The outer end of a spray tube has to be closed for good. The tube is 316 stainless, 12 mm outside and 10 mm inside, and it ends 3 mm beyond the clamp of the last nozzle. With the tube's end face as datum, nothing limits the length outward up to 20 mm, but the outside must not exceed 12 mm, so that no edge stands out to catch on clothing.

Inside is slightly acidic water with chlorine, at up to 4 bar. It must find no gap in which to stand and start corrosion. People can brush against the tip. One goes on each vehicle, 40 a year.

Pressure hardly matters: 0.4 MPa on a 10 mm bore is 31 N. Crevices do, so I rule out a thread or a pressed cap and weld the plug on. It is 316, like the tube, so the weld joins equal metals.

It is turned from bar. A 9.9 mm spigot centres it in the 10 mm bore. The spigot is only 1 mm long, so the weld melts it in completely; a longer one would leave a ring-shaped gap behind the weld.

The head is 12 mm across, flush with the tube, so nothing catches on it. Its 7 mm length gives something to hold while welding. A 0.5 mm chamfer takes the sharpness off the tip, and another leads the spigot in.

CAD program (OpenSCAD, mm):

```openscad
// Lance plug.

$fn = 96;

EDGE = 0.5; // lead-in chamfer
LANCE_D = 12;
PLUG_HEAD = 7;
PLUG_D = 9.9;
PLUG_L = 1; // the weld takes in the short spigot, and leaves no crevice

// Half section of the plug, turned about the z axis.
rotate_extrude()
    polygon([
        [0, -PLUG_L],
        [PLUG_D / 2 - EDGE, -PLUG_L],
        [PLUG_D / 2, -PLUG_L + EDGE],
        [PLUG_D / 2, 0],
        [LANCE_D / 2, 0],
        [LANCE_D / 2, PLUG_HEAD - EDGE],
        [LANCE_D / 2 - EDGE, PLUG_HEAD],
        [0, PLUG_HEAD]
    ]);
```
